Inside a barge foundation an upright bulkhead, 30 mm thick, carries the side force of a large rod down towards the barge: up to 3.8 MN along the bulkhead, either way. It ends 500 above the barge, and a member is needed to carry the force on to the floor. Measured from the foundation's centre line, the bulkhead runs from −800 to +800. A bottom rail's inner face stands at −1,019. The floor is 40 thick. On the other side a box girder crosses at a slant, and its near edge cuts the bulkhead's line at +914. Rain and spray collect here. Two are made a year.

Since the force already runs in a plate, I carry it on in the same plane: S355, 30 thick, plasma cut. It fills the height from the floor at 40 to the bulkhead at 500, so 460. At one end it runs to the rail at −1,019 and is welded to it. At the other it stops at +800, under the bulkhead's edge, 114 short of the slanting girder. That makes it 1,819 long.

The seam under the bulkhead is about 1,560 long. Over 30 mm, 3.8 MN gives some 81 MPa of shear. The four corners are cut off by 40, so that the welds of floor and rail can pass and water is not trapped behind the plate.

The model, in build123d:

```python
"""Well sill, drawn lying flat: X is measured from the foundation's centre line, Y is the height above the barge."""

import functools
from build123d import *

FOUNDATION_W = 2438
POST = 200
RAIL_H = 500
WALL_T = 30
FLOOR_T = 40
INSIDE_X = FOUNDATION_W / 2 - POST
WELL_R = 800
SNIPE = 40
STEEL = "structural steel S355"
BLUE = "#1763b4 paint"
PIECES = {}


def name_of(make):
    return make.__name__.removeprefix("make_").replace("_", " ").capitalize()


def listed(**entry):
    def enter(make):
        PIECES[name_of(make)] = entry if "bought" in entry else {"folder": make.__name__.removeprefix("make_"), **entry}
        return functools.cache(make)
    return enter


def made(finish, material=STEEL, **entry):
    return listed(material=material, finish=finish, **entry)


def plate(thickness, outline, holes=(), slots=()):
    """outline: corners or a sketch; holes: (x, y, diameter); slots: upright ovals (x, y, width, height)."""
    with BuildPart() as part:
        with BuildSketch():
            Polygon(*outline, align=None) if isinstance(outline, list) else add(outline)
            for x, y, d in holes:
                with Locations((x, y)):
                    Circle(d / 2, mode=Mode.SUBTRACT)
            for x, y, width, height in slots:
                with Locations((x, y)):
                    SlotOverall(height, width, rotation=90, mode=Mode.SUBTRACT)
        extrude(amount=thickness / 2, both=True)
    return part.part


def oblong(width, height, snipe=0):
    """Corners of a centred rectangle; snipes let welds pass and vent the room behind."""
    x, y = width / 2, height / 2
    if not snipe:
        return [(-x, -y), (x, -y), (x, y), (-x, y)]
    half = [(x - snipe, -y), (x, snipe - y), (x, y - snipe), (x - snipe, y)]
    return half + [(-a, -b) for a, b in half]


@made(BLUE)
def make_well_sill():  # ends short of a foot girder
    return plate(WALL_T, [(x + (WELL_R - INSIDE_X) / 2, y + (RAIL_H + FLOOR_T) / 2) for x, y in oblong(INSIDE_X + WELL_R, RAIL_H - FLOOR_T, SNIPE)])


result = make_well_sill()
```
